A toy robot for children of three and up speaks and lights up when its belt button is pressed. The button works a small switch behind the shell.

- Datum: centre of the switch plunger's free end, at rest; z runs forward, in mm.
- The plunger is Ø3.5, stands 4 out of the switch and travels 0.3. It alone returns the button. The switch's cradle ends at z −2.8.
- The shell's opening is 14.4 × 9.4 with 4.1 corner radii, from z 4.15 to about 6.1. Behind it, a recess of 16.4 × 11.4 runs from z 2.15 to 4.15.
- The button goes in from behind and can't be pulled out from the front.
- The shell must never hold the switch down.
- The face stands 1 to 2 proud of the shell.
- 100,000 a year.

The switch moves only 0.3 mm, so the button must hang on the plunger and touch nothing else. It is moulded in ABS.

The cap is 14 × 9 mm, which leaves 0.2 mm all round, and stands about 1.5 mm proud with a 1 mm radius on its edge. A flange of 16 × 11 × 1.1 mm behind the shell keeps it in. The flange's front lies 0.4 mm short of the shell, so the shell can't press on the switch.

A stem reaches back over the plunger. Its bore is 2 mm deep and 0.06 mm tight, and a shoulder at the bore's end takes the push. The stem stops 0.8 mm from the switch's cradle, more than the travel.

The cap is hollowed to a 1.3 mm front wall, and a 4.8 mm wide rib ties the stem to the walls above and below.

The model, in build123d:

```python
"""Belt button. x runs across, y up and z forward; the centre of the plunger's free end, at rest, lies at (0, 145.2, 21.35)."""

import math
from build123d import *

RIB = 1.1
CORE = 0.6


def slope(degrees):
    return math.tan(math.radians(degrees))


def flipped(points):
    """The same points on the other side of x = 0, in the opposite order."""
    return [(-p[0], *p[1:]) for p in reversed(points) if p[0]]


def both(points):
    """A symmetric outline from its right half."""
    return [*points, *flipped(points)]


def shifted(points, by, closed=True):
    """The outline or path moved to its left by that much."""
    points = [Vector(p[0], p[1]) for p in points]
    sides = [(b - a).normalized().rotate(Axis.Z, 90) for a, b in zip(points, points[1:] + points[:1] * closed)]
    pairs = zip(sides[-1:] + sides, sides) if closed else zip(sides[:1] + sides, sides + sides[-1:])
    return [tuple(p + (a + b) * (by / (1 + a.dot(b))))[:2] for p, (a, b) in zip(points, pairs)]


def inside(outline, by):
    """The outline drawn in by that much, whichever way it runs."""
    area = sum(a[0] * b[1] - a[1] * b[0] for a, b in zip(outline, [*outline[1:], outline[0]]))
    return shifted(outline, by * math.copysign(1, area))


def prism(outline, z0, z1, draft=0.0, smooth=False):
    """The outline extruded from z0 to z1; it narrows on its way by the draft."""
    rim = lambda points, z: Wire([Edge.make_spline([(*p, z) for p in points], periodic=True)]) if smooth else Wire.make_polygon([(*p, z) for p in points])
    if not draft:
        return Solid.extrude(Face(rim(outline, z0)), (0, 0, z1 - z0))
    return Solid.make_loft([rim(outline, z0), rim(inside(outline, abs(z1 - z0) * slope(draft)), z1)], ruled=True)


def pad(x0, x1, y0, y1, z0, z1, draft=0.0):
    """A rectangular rib, pad or pocket."""
    return prism([(x0, y0), (x1, y0), (x1, y1), (x0, y1)], z0, z1, draft)


def post(at, d, z0, z1, draft=0.0):
    """A boss, pin or hole that is d across at z0, and narrows toward z1 by the draft."""
    plane, long = Plane((*at, z0), x_dir=(0.6, 0.8, 0), z_dir=(0, 0, z1 - z0)), abs(z1 - z0)
    return Solid.make_cone(d / 2, d / 2 - long * slope(draft), long, plane) if draft else Solid.make_cylinder(d / 2, long, plane)


def barrel(profile, origin, way):
    """A turned shape from (distance along its axis, radius) points."""
    origin, way = Vector(*origin), Vector(*way).normalized()
    points, out = [(profile[0][0], 0), *profile, (profile[-1][0], 0)], Vector(0.6, 0.8, 0) if way.Z else Vector(0, 0, -1)
    return Solid.revolve(Face(Wire.make_polygon([origin + way * s + out * r for s, r in points])), 360, Axis(origin, way))


BUTTON_Z = 145.2
KEY_BACK = -13.85
KEY_DEEP = 3.5
KEY_STEM = 3.5
BUTTON, BUTTON_SEAT, BUTTON_FACE = (14, 9), 25.5, 29
BUTTON_FLANGE = BUTTON_SEAT - 0.4  # it stays clear of the shell, which so can't hold the switch down


def oblong(size, z0, z1, grow=0.0):
    """The belt button's outline."""
    wide, high = size[0] + 2 * grow, size[1] + 2 * grow
    plate = Face.make_rect(wide, high, Plane((0, BUTTON_Z, z0)))
    return Solid.extrude(plate.fillet_2d(high / 2 - 0.6, plate.vertices()), (0, 0, z1 - z0))


end, hollow, bore = -KEY_BACK + KEY_DEEP + 2, BUTTON_FACE - 1.3, KEY_STEM / 2 - 0.03
with BuildPart() as button:
    add(oblong(BUTTON, BUTTON_FLANGE + 1, BUTTON_FACE))
    fillet(button.faces().sort_by(Axis.Z)[-1].edges(), 1)
    add([oblong(BUTTON, BUTTON_FLANGE, BUTTON_FLANGE + 1), oblong(BUTTON, BUTTON_FLANGE - RIB, BUTTON_FLANGE, 1)])
    add(prism(both([(3.6, BUTTON_Z - 3.2), (5.6, BUTTON_Z - 1.4), (5.6, BUTTON_Z + 1.4), (3.6, BUTTON_Z + 3.2)]), BUTTON_FLANGE - RIB, hollow, 2), mode=Mode.SUBTRACT)
    add(post((0, BUTTON_Z), KEY_STEM + 2.2, end, hollow + 0.2, -CORE))
    add(pad(-2.4, 2.4, BUTTON_Z - 3.6, BUTTON_Z + 3.6, BUTTON_FLANGE - RIB, hollow + 0.2, -1))
    add(barrel([(end, KEY_STEM / 2 + 0.2), (end + 0.3, bore), (end + 2, bore), (end + 2, 1.2), (hollow, 1.1)], (0, BUTTON_Z), (0, 0, 1)), mode=Mode.SUBTRACT)

result = button.part
```
